Two of these are needed a year to span a rover's gear housing and hold the upright axle on which an idler gear turns. Taking the gears' apex as datum, the housing offers two flat cheeks at z 38.5, from x 38.5 to 49 on each side and 70 mm long, with M4 threads at (±43.75, ±19) and 4 mm dowels at (-43.75, 8) and (43.75, -8). The axle, 11.96 mm across, hangs down the z axis from a 31 mm head that two M4 screws at (±10, 0) hold from above; the gears push it sideways with an estimated 730 N, 22 mm below the cheeks' tops, and press the idler's 22 mm flange upward, and the lid is at z 67.5.

The bridge keeps the idler square to the other gears, so position matters more than strength. I mill it from 6061 plate as a flat piece, 98 x 70 x 9 mm, that covers both cheeks.

The axle's 12 mm bore runs through the full 9 mm, and the broad head above it resists the tilt. The axle's two M4 screws thread straight into the plate. The flat underside is also the running face for the idler's flange, so no thrust washer is needed. But the two threaded holes, 8 to 12 mm from the axis, open in that face, and the flange reaches out to 11 mm. The screws therefore go only 7 mm into the plate and end 2 mm short of the flange; a longer screw would jam the idler. The holes' mouths on the underside are deburred, with nothing left standing proud.

One dowel fits a round hole. The other fits a slot, 5 x 4.04, that points at the first, so the plate cannot turn and still goes on if the dowels' distance is slightly off. The axle's bore, the hole and the slot are cut in one set-up, because their relation sets the mesh. The M4 holes at the cheeks are 4.5 and only clamp.

The model, in build123d:

```python
"""Bridge. Closes the housing and carries the idler's axle (STUB below). z = 0 is its top face, 47.5 above the gears' apex."""

import math
from build123d import *

LEAD_IN = 0.5
SLIP = 0.04  # a spigot under its seat, an axle under its bush
CLEAR = {3: 3.4, 4: 4.5, 5: 5.5, 6: 6.6, 8: 9.0}
DOWEL = 4
DOWEL_SLOT = (5, DOWEL + SLIP)  # for the second dowel of a pair: length, width
GEAR_BEARING = (15, 32, 9)
SHIM = (15, 21, 1.5)  # DIN 988; two behind each side gear, chosen in steps of 0.1 to set the backlash
GEAR_BACK = 37
LIP = 1.5  # the shoulder behind a bearing's outer ring
CHEEK_IN = GEAR_BACK + 2 * SHIM[2] - LIP
CHEEK_OUT = CHEEK_IN + LIP + GEAR_BEARING[2]
HOUSING_W = 70
BRIDGE_T = 9
BRIDGE_X = (CHEEK_IN + CHEEK_OUT) / 2
BRIDGE_SCREWS = [(x, y) for x in (-BRIDGE_X, BRIDGE_X) for y in (-19, 19)]
BRIDGE_DOWELS = [(-BRIDGE_X, 8), (BRIDGE_X, -8)]
STUB_D = 12
STUB_SCREWS = [(-10, 0), (10, 0)]
FROM_TOP = (Align.CENTER, Align.CENTER, Align.MAX)


def holes(plane, points, d, depth, mouth=0):
    """Holes into the plane, at (x, y) of that plane; mouth: the diameter of a 90 degree countersink."""
    with Locations(plane), Locations(*points):
        Cylinder(d / 2, depth, align=FROM_TOP, mode=Mode.SUBTRACT)
        if mouth:
            Cone(d / 2, mouth / 2, (mouth - d) / 2, align=FROM_TOP, mode=Mode.SUBTRACT)


def dowel_holes(plane, pair, depth):
    """A round hole for the first dowel, and for the second a slot that points at it."""
    first, second = pair
    holes(plane, [first], DOWEL, depth)
    with BuildSketch(plane) as slot:
        with Locations(second):
            SlotOverall(*DOWEL_SLOT, rotation=math.degrees(math.atan2(first[1] - second[1], first[0] - second[0])))
    extrude(slot.sketch, amount=-depth, mode=Mode.SUBTRACT)


with BuildPart() as bridge:
    with BuildSketch():
        RectangleRounded(2 * CHEEK_OUT, HOUSING_W, 3)
    extrude(amount=-BRIDGE_T)
    holes(Plane.XY, [(0, 0)], STUB_D, BRIDGE_T, STUB_D + 2 * LEAD_IN)
    holes(Plane.XY, BRIDGE_SCREWS, CLEAR[4], BRIDGE_T)
    dowel_holes(Plane.XY, BRIDGE_DOWELS, BRIDGE_T)
    holes(Plane.XY, STUB_SCREWS, 4, BRIDGE_T)

result = bridge.part
```
